- Shows the supply rating and identity of a small rack sensor for as long as it is in service.
- Goes on the rear wall of the moulded plastic case. The free flat there is 40 mm long and 13 mm high, between a rounded corner and a row of air slots, and leans 3.5° from vertical.
- The slots and the case's seam just above must stay uncovered.
- Put on by hand, as one of the last steps at the bench.
- Sees air up to 70 °C, at times damp, and an occasional wipe; carries no load.
- One per sensor, 20,000 a year.

Nothing loads this part, so legibility and staying stuck decide it. Paper would scuff and lift when wiped. I take self-adhesive polyester film, 0.1 mm thick, which keeps its size at 70 °C.

It measures 30 × 9 mm. On a 40 × 13 mm flat that leaves 10 mm of slack in length and 4 mm in height, enough for placing by hand without reaching the slots or the seam. The wall is flat, so its lean doesn't matter to the film. The corners have a 2 mm radius, since square ones catch and peel first. The labels are cut on a steel-rule die and supplied on their backing.

The part in FreeCAD (millimetres):

```python
"""Label."""

import FreeCAD as App
import Part
from FreeCAD import Vector

LABEL_SIZE = (30, 9)
LABEL_T = 0.1
STICKER_R = 2

length, width = LABEL_SIZE
label = Part.makeBox(length, width, LABEL_T, Vector(-length / 2, -width / 2, 0))

corners = [
    e for e in label.Edges
    if abs(e.Vertexes[0].Z - e.Vertexes[1].Z) > LABEL_T / 2
]
result = label.makeFillet(STICKER_R, corners)

Part.show(result)
```
